This plate is one side of a climbing head that straddles a toothed rail. Datum: axle centre in the rail's mid-plane; u toward the rail, v along the axle, w up (mm).

- Rail: 42 wide, lip at u 29 with edges tapered 4.5, shoulders at u 41, upright at u 55.
- Axle bearing 25 x 47 x 12, from v 23 outward.
- Bearing cap, 64 across and 2 thick, on the plate's outer face, with two M3 screws at u −14, w ±24.25.
- Two support rollers end at v 23, on M6 axle screws at u 16, w −94 and +100.
- Two 19 mm followers, 20 mm studs along u from u 29 (plain 8 mm for the first 10 mm, then M8), at v 30.9, w −129 and +70.
- One 12 mm follower, M6 stud along v, at u 47.3, w −147.5.
- Carrier plate face at u −17, w −141 to −41.

Followers push 360 N along v; the bearing, 800 N. The head may arrive 8 mm off along v. Dry warehouse; 1,200 yearly.

Rollers, bearing and carrier must all sit true to one another, so I mill the plate from both sides of a laser-cut 6061 blank and anodise it.

It is 15 mm thick. That leaves at least 3 mm beside the M8 follower threads, and a 3 mm lip behind the 12 mm bearing seat. The first 10 mm of each M8 follower hole stays a plain 8 mm bore for the stud's shank; only the rest is tapped. The outline is a 28 mm post with lugs only where rollers need them. The upper follower bends it with 360 × 0.111 = 40 Nm at the carrier's top edge, about 38 MPa.

Three M6 screws and two dowels enter the plate's edge from the carrier. The axle screws' heads are sunk.

An ear at axle height reaches u 49 and is bevelled 4 mm at its tip. With the 2 mm gap and the rail's own taper it gathers the head from 10 mm.

The model, in build123d:

```python
"""Head plate, in the robot's coordinates: x = u + 311, y = -v, z = w + 210."""

import math
from collections import namedtuple
from build123d import *

DOWEL_D = 3
AISLE, TRACK_WIDE = 680, 42  # between the lips of two facing rails; width of a rail
TRACK_PLAY = 0.4
TRACK_BACK = 352
CLIMB_X, CLIMB_Z = 311, 210
HEAD_X, HEAD_Y, HEAD_Z, HEAD_DISC = (294, 322), (23, 38), (56, 334), 36
HEAD_STEP, HEAD_HOLE = (278, 284), (313, 301)
CAP_T = 2
CAP_CIRCLE = 56
LUG_X, GUIDE_ROLLER_Z, GUIDE_ROLLER_D = 340, (81, 280), 19
GUIDE_STUD = 20
SUPPORT_ROLLER_Z, SUPPORT_ROLLER_D = (116, 310), 26
COUNTER_D, COUNTER_PLAY, FINGER = 12, 0.3, 13
COUNTER_X, COUNTER_Z = TRACK_BACK + COUNTER_PLAY + COUNTER_D / 2, HEAD_Z[0] + FINGER / 2
EAR_X, EAR_D = 352, 16
EAR_BEVEL, EAR_ANGLE = 4, 30  # with the rail's taper it gathers a head from 10 along the aisle
CHEEK_X = (104, 284)
Gear = namedtuple("Gear", "module teeth wide bore key")
CLIMB_GEAR = Gear(2, 28, 16, 20, 6)


def radius(gear):
    return gear.module * gear.teeth / 2


REDUCER_X = CLIMB_X - 4 * radius(CLIMB_GEAR)
PITCH = {3: 0.5, 4: 0.7, 5: 0.8, 6: 1, 8: 1.25, 10: 1.5}
CLEARANCE = {3: 3.4, 4: 4.5, 5: 5.5, 6: 6.6}
CAP_HEAD = {3: 5.5, 4: 7, 5: 8.5, 6: 10}
STANDARD = {"Cap screw": "ISO4762", "Button screw": "ISO7380", "Sunk screw": "ISO10642"}
CAP, BUTTON, SUNK = STANDARD
X, Y, Z = Vector(1, 0, 0), Vector(0, 1, 0), Vector(0, 0, 1)
CUT = Mode.SUBTRACT


def facing(way, at=(0, 0, 0), x=None):
    """The place at `at` whose Z looks along `way`."""
    return Plane(at, x or (Y if abs(way.X) > 0.9 else X), way).location


class Screws(namedtuple("Screws", "kind d length grip seats")):
    """A set of like screws. grip: what they clamp; seats: where their heads bear."""

    def on(self, *places):
        return self._replace(seats=[place * seat for place in places for seat in self.seats])


def screws(kind, d, length, grip, way, points):
    return Screws(kind, d, length, grip, [facing(way, point) for point in points])


def studs(d, length, way, points):
    """The threaded ends of spacers, buffers and rollers."""
    return screws(None, d, length, 0, way, points)


def dowels(grip, way, points):
    """Driven in flush, through what the screws beside them clamp. Their holes are reamed through both pieces at once."""
    return screws("Dowel", DOWEL_D, 20 if grip > 5 else 10, grip, way, points)


def ring(circle, z, count=4, first=45):
    turns = [math.radians(first + 360 * k / count) for k in range(count)]
    return [(circle / 2 * math.cos(t), circle / 2 * math.sin(t), z) for t in turns]


def pair(*values):
    return [side * value for value in values for side in (-1, 1)]


HEAD_MID = sum(HEAD_Y) / 2
YOKE_T = HEAD_X[0] - CHEEK_X[1]
HEAD_SCREWS = screws(SUNK, 6, 22, YOKE_T, -X, [(CHEEK_X[1], y, z) for y in pair(HEAD_MID) for z in (95, 130, 156)])
HEAD_DOWELS = dowels(YOKE_T, -X, [(CHEEK_X[1], y, z) for y in pair(HEAD_MID) for z in (108, 143)])
SUPPORT_X = (AISLE - SUPPORT_ROLLER_D) / 2
AXLE_SCREWS = screws(CAP, 6, 65, 2 * HEAD_Y[0] + 8.5, -Y, [(SUPPORT_X, -HEAD_Y[0] - 8.5, z) for z in SUPPORT_ROLLER_Z])
GUIDE_STUDS = studs(8, GUIDE_STUD, X, [(LUG_X, y, z) for y in pair((TRACK_WIDE + GUIDE_ROLLER_D) / 2 + TRACK_PLAY) for z in GUIDE_ROLLER_Z])
COUNTER_STUDS = [studs(6, 13, -Y * side, [(COUNTER_X, side * HEAD_Y[0], COUNTER_Z)]) for side in (1, -1)]  # in the plate across the rail, in this one
CAP_SCREWS = screws(BUTTON, 3, 6, CAP_T, Z, ring(CAP_CIRCLE, CAP_T, 3, 0)[1:])
CAP_AT = facing(-Y, (CLIMB_X, -HEAD_Y[1], CLIMB_Z))


def outline(corners, grow=0):
    """A flat face through corners (u, v) or (u, v, radius), grown all round by `grow`."""
    points = [Vector(*c[:2]) for c in corners]
    sense = math.copysign(1, sum(p.cross(q).Z for p, q in zip(points, points[1:] + points[:1])))
    runs = []
    for k, corner in enumerate(corners):
        back, on = ((points[(k + step) % len(points)] - points[k]).normalized() for step in (-1, 1))
        half, middle = math.acos(back.dot(on)) / 2, (back + on).normalized()
        out = grow * math.copysign(1, on.cross(back).Z * sense)
        tip = points[k] - middle * (out / math.sin(half))
        r = max(corner[2] + out, 0.3) if len(corner) > 2 else 0
        runs.append((tip + back * (r / math.tan(half)), tip + middle * (r / math.sin(half) - r), tip + on * (r / math.tan(half))))
    edges = []
    for run, after in zip(runs, runs[1:] + runs[:1]):
        if (run[0] - run[2]).length > 1e-6:
            edges.append(Edge.make_three_point_arc(*run))
        if (run[2] - after[0]).length > 1e-6:
            edges.append(Edge.make_line(run[2], after[0]))
    return Face(Wire(edges))


def rect(u0, u1, v0, v1, r=0):
    return [(u, v, r) if r else (u, v) for u, v in ((u0, v0), (u1, v0), (u1, v1), (u0, v1))]


def disc(d, u=0, v=0):
    return Pos(u, v) * Face(Wire.make_circle(d / 2))


def plane(axis, at):
    """Sketches lie in (y, z) across X, in (x, z) across Y and in (x, y) across Z."""
    return Plane(axis * at, Y if axis == X else X, -Y if axis == Y else axis)


def pad(shape, axis, start, end, mode=Mode.ADD):
    """Extrudes a sketch, or a list of corners, along an axis."""
    face = outline(shape) if isinstance(shape, list) else shape
    extrude(plane(axis, start) * face, amount=end - start, dir=axis, mode=mode)


def stepped(*steps):
    """Corners (r, z) of a solid round piece, from steps (diameter, from, to)."""
    return [(0, steps[0][1]), *((d / 2, z) for d, *ends in steps for z in ends), (0, steps[-1][2])]


def bore_all(profile, places):
    tool = Solid.revolve(Plane.XZ * outline(profile), 360, Axis.Z)
    add([tool.moved(place) for place in places], mode=CUT)


def clear(these, sunk=0, through=0):
    """Clearance holes, with their countersinks or counterbores."""
    r, deep, head = CLEARANCE[these.d] / 2, through or these.grip, 1.12 * these.d + 0.05
    if these.kind == SUNK:
        bore_all([(0, -deep), (r, -deep), (r, r - head), (head, 0), (0, 0)], these.seats)
    elif sunk:
        bore_all(stepped((2 * r, -deep, 0), (CAP_HEAD[these.d] + 1, 0, sunk)), these.seats)
    else:
        bore_all(stepped((2 * r, -deep, 0)), these.seats)


def tap(these, through=0):
    """Tapped holes: through a wall, or blind with the tap drill running on under the thread."""
    pitch, top = PITCH[these.d], -these.grip
    if through:
        bore_all(stepped((these.d, top - through, top)), these.seats)
    else:
        end = -these.length - 1.5 * pitch
        bore_all(stepped((these.d - pitch, end - 2 * pitch, end), (these.d, end, top)), these.seats)


def ream(these):
    """Dowel holes, with room under the pin."""
    bore_all(stepped((these.d, -these.length - 1, 0)), these.seats)


def seat(d, deep, at):
    """A bearing seat or register with its lead-in, sunk along -Z of a place."""
    bore_all([(0, -deep), (d / 2, -deep), (d / 2, -0.5), (d / 2 + 0.5, 0), (0, 0)], [at])


def bearing_seat(bearing, at, press=0):
    seat(bearing[1] - press, bearing[2], at)


def sharp(sketch, inside):
    """The sharp inside (or outside) corners of a sketch that is being built."""
    face, found = sketch.face(), []
    for vertex in face.vertices():
        around = sum(face.is_inside(Vector(vertex) + Vector(p) * 0.02) for p in ring(2, 0, 24, 7))
        if around > 13 if inside else around < 11:
            found.append(vertex)
    return found


FRONT_BEARING = (25, 47, 12)


def head_sketch(geared):
    """Side of a climbing head: a stepped post with lugs and bosses for its rollers, the bearing's disc, an ear and a finger. geared: for the plate across the rail, which also carries the drive."""
    (x0, x1), (z0, z1) = HEAD_X, HEAD_Z
    with BuildSketch() as side:
        add(outline([(x0, z0), (x1, z0), (x1, z1 - 8), (x0 + 14, z1 - 8), (x0 + 14, z1), (x0, z1)]))
        add(outline(rect(HEAD_STEP[0], x0, CLIMB_Z, HEAD_STEP[1])))
        add([outline(rect(x0, LUG_X, low, z + 10)) for low, z in zip((z0, GUIDE_ROLLER_Z[1] - 10), GUIDE_ROLLER_Z)])
        add([outline(rect(x0, SUPPORT_X + 8, z - 8, z + 8, 7)) for z in SUPPORT_ROLLER_Z])
        add(outline(rect(x0, COUNTER_X + FINGER / 2, z0, z0 + FINGER)))
        add([disc(2 * HEAD_DISC, CLIMB_X, CLIMB_Z), disc(EAR_D, EAR_X, CLIMB_Z)])
        if geared:
            add([outline(rect(REDUCER_X, CLIMB_X, CLIMB_Z - HEAD_DISC, CLIMB_Z + HEAD_DISC)), disc(83, REDUCER_X, CLIMB_Z)])
        fillet(sharp(side, inside=True), 4.5)
        fillet(sharp(side, inside=False), 2)
    return side.sketch


def head_plate_features(side):
    """What both plates of a head have; side: -1 for this plate, 1 for the one across the rail."""
    tip, face = EAR_X + EAR_D / 2, side * HEAD_Y[0]
    run = EAR_BEVEL / math.tan(math.radians(EAR_ANGLE))
    pad([(tip - run, face), (tip + run, face), (tip + run, face + side * 2 * EAR_BEVEL)], Z, CLIMB_Z - EAR_D, CLIMB_Z + EAR_D, CUT)
    pad(disc(6.5, *HEAD_HOLE), Y, -HEAD_Y[1], HEAD_Y[1], CUT)
    tap(HEAD_SCREWS)
    ream(HEAD_DOWELS)
    tap(GUIDE_STUDS)  # a plain bore of 8 for the first 10, M8 only beyond
    tap(COUNTER_STUDS[side < 0], HEAD_Y[1] - HEAD_Y[0])


with BuildPart() as part:
    pad(head_sketch(False), Y, -HEAD_Y[1], -HEAD_Y[0])
    bearing_seat(FRONT_BEARING, facing(Y, (CLIMB_X, -HEAD_Y[0], CLIMB_Z)))
    pad(disc(41, CLIMB_X, CLIMB_Z), Y, -HEAD_Y[1], 0, CUT)
    clear(AXLE_SCREWS, sunk=10)
    tap(CAP_SCREWS.on(CAP_AT))
    head_plate_features(-1)

result = part.part
```
